The last pinion of a servo drives its output wheel, and it has to carry the wheel that turns it. It runs free on a hardened pin of 2.0 mm. Heights in mm from the face of the gear below it on the same pin:

- z 7.3: face of the bush above. Between the two faces the pinion needs a little end play.
- z 0.2 to 4.0: output wheel, aluminium, 40 teeth, module 0.4, 20°, no profile shift, 11.4 away.
- z 4.4 to 6.9: the driving wheel, with a 6.5 H7 hole. It must not slip or come loose.

Load: 0.36 N·m at stall, which after friction puts 100 N on the output wheel's teeth; a third of that in steady work. Speed up to 340 rpm, greased. 30,000 pieces a year.

The centres call for 2 × 11.4 / 0.4 − 40 = 17 teeth, which need no profile shift. At stall, 100 N on a 3.8 mm face gives about 220 MPa at the root with a form factor of 0.3. Quenched and tempered 42CrMo4 takes this as sold.

To hold the wheel, I turn the blank down to 6.535 mm over 2.8 mm and hob it from end to end. The stub keeps the lower part of the teeth, so the hob needs no run-out. It presses into the 6.5 mm hole, and the shoulder where the full teeth begin stops the wheel.

The full teeth are 4.3 mm long and cover the output wheel. The whole pinion is 7.1 mm long, which leaves 0.2 mm of end play.

The bore is reamed to 2.025 mm. The press fit closes it slightly, and it must still run free on the pin.

The part in build123d (millimetres):

```python
"""Pinion 3, drawn upside down: z = 0 is the end of the stub, which is the upper end in the servo.
The heights named _Z count from the servo's underside; the brief's datum lies at 28.6 there."""

import math
from collections import namedtuple
from build123d import *

LEAD_IN = 0.3
Teeth = namedtuple("Teeth", "count module shift thinning")  # the thinnings of a pair add up to its backlash
PINION_3 = Teeth(17, 0.4, 0, 0.03)
PRESSURE_ANGLE, END_PLAY, EDGE_BREAK = 20, 0.1, 0.1
WHEEL_3_Z = 33.0
PINION_1_L = 3.5
PINION_3_L = 7.1
SEAT_3_D = 6.5
STUB_PRESS = 0.035
PIN_BORE_D = 2.025
BUSH_L = 1.6
DECK_BUSH_Z = 23.4


def tip_d(teeth):
    return teeth.module * (teeth.count + 2 + 2 * teeth.shift)


def root_d(teeth):
    return teeth.module * (teeth.count - 2.5 + 2 * teeth.shift)


PINION_1_Z = DECK_BUSH_Z + BUSH_L + END_PLAY
PINION_3_Z = PINION_1_Z + PINION_1_L + END_PLAY
STUB_3_L = PINION_3_Z + PINION_3_L - WHEEL_3_Z


def tooth_outline(teeth, outside=None):
    """Involute teeth, the first centred on +X; `outside` cuts them off at that diameter."""
    angle = math.radians(PRESSURE_ANGLE)
    pitch_r = teeth.module * teeth.count / 2
    base_r = pitch_r * math.cos(angle)
    low, high = root_d(teeth) / 2, (outside or tip_d(teeth)) / 2
    thickness = teeth.module * (math.pi / 2 + 2 * teeth.shift * math.tan(angle)) - teeth.thinning

    def flank(r, side, turn):
        roll = math.acos(min(base_r / r, 1))
        a = turn + side * (thickness / (2 * pitch_r) + math.tan(angle) - angle - math.tan(roll) + roll)
        return r * math.cos(a), r * math.sin(a)

    radii, step = (low, (low + high) / 2, high), 2 * math.pi / teeth.count
    with BuildSketch() as outline:
        with BuildLine():
            for k in range(teeth.count):
                rise, fall = [flank(r, -1, k * step) for r in radii], [flank(r, 1, k * step) for r in radii]
                ThreePointArc(*rise)
                RadiusArc(rise[-1], fall[-1], -high)
                ThreePointArc(*reversed(fall))
                RadiusArc(fall[0], flank(low, -1, (k + 1) * step), -low)
        make_face()
    return outline.sketch


def tooth_gaps(teeth):
    """What the hob takes out of a blank."""
    with BuildSketch() as gaps:
        Circle(tip_d(teeth))
        add(tooth_outline(teeth, tip_d(teeth) + teeth.module / 30), mode=Mode.SUBTRACT)
    return gaps.sketch


def half_section(points):
    """A turned piece's outline, as (diameter, z), ready to revolve about Z."""
    with BuildSketch(Plane.XZ) as section:
        Polygon(*[(d / 2, z) for d, z in points], align=None)
    return section.sketch


teeth = PINION_3
length = PINION_3_L
seat_d = SEAT_3_D
stub_l = STUB_3_L

c, bore, stub_d = EDGE_BREAK, PIN_BORE_D, seat_d + STUB_PRESS
with BuildPart() as pinion:
    revolve(half_section([(bore, 2 * c), (bore + 4 * c, 0), (stub_d - 3 * c, 0), (stub_d, LEAD_IN), (stub_d, stub_l),
                          (tip_d(teeth), stub_l), (tip_d(teeth), length - c), (tip_d(teeth) - 2 * c, length),
                          (bore + 4 * c, length), (bore, length - 2 * c)]), Axis.Z)
    extrude(tooth_gaps(teeth), length, mode=Mode.SUBTRACT)

result = pinion.part
```
